The front bearing of a servo motor fixes the shaft lengthwise, and something must hold its outer ring in the bracket. Stations run rearward from the motor's mounting face.

- Bearing: 62 mm outside, rear face at station 20. Only its outer ring may be touched, from 53.7 mm diameter outward.
- The bracket's hub and the three bosses round the screws end at station 19.9, so the ring stands 0.1 mm proud.
- Three M5 screws come from the front at radius 44, at 30°, 150° and 270°. They end at station 24.7. The rotor is already in place behind; the housing with its winding comes over it later.
- A shaft shoulder 37 mm across turns inside.
- The winding begins at station 27.5; the housing's bore is 120 mm.
- Thrust is 98 N either way, with frequent reversals; the ring must not creep.
- 20,000 a year.

Only 7.5 mm lie between the bearing and the winding. Loose M5 nuts, 4.7 mm high, would leave 2.8 mm for plate and air gap together, so the part must be its own nut. That asks for a plate thick enough to thread: 4.76 mm of S235 gives six turns of M5 and still leaves 2.7 mm to the winding.

The plate is a ring with three lobes. Its 54 mm hole keeps it off the seal and inner ring, while it covers the outer ring over 4 mm all round. The body is 73 mm across. Lobes of 9 mm radius carry the threads at radius 44, and 5 mm fillets blend them into the ring.

As the bearing stands 0.1 mm proud, the screws bend the plate onto it like a stiff spring. I estimate about 2 kN of clamping, far above the 98 N of thrust; this is to be tested.

A compound die blanks hole and outline in one stroke. The threads are drilled and tapped in a jig, and zinc plating keeps rust away from the bearing.

The model, in OpenSCAD:

```openscad
// Bearing retainer. Clamps the front bearing's outer ring; z = 0 is the face against it, at station 20, and z runs rearward

$fn = 96;

INNER_R = 44;
INNER_ANGLE = 30;
RETAINER_T = 4.76;
RETAINER_IN_D = 54;
RETAINER_OUT_D = 73;
RETAINER_LOBE_R = 9;

eps = 0.01;

module inner_screws() {
    for (k = [0:2])
        rotate(INNER_ANGLE + k * 360 / 3)
            translate([INNER_R, 0])
                children();
}

module retainer_outline() {
    offset(r = -5) offset(delta = 5) {
        circle(d = RETAINER_OUT_D);
        inner_screws()
            hull() {
                translate([-12, 0]) circle(RETAINER_LOBE_R);
                circle(RETAINER_LOBE_R);
            }
    }
}

module retainer() {
    difference() {
        linear_extrude(RETAINER_T) retainer_outline();
        translate([0, 0, -eps])
            cylinder(h = RETAINER_T + 2 * eps, d = RETAINER_IN_D);
        inner_screws()
            translate([0, 0, -eps])
                cylinder(h = RETAINER_T + 2 * eps, r = 2.5);
    }
}

retainer();
```
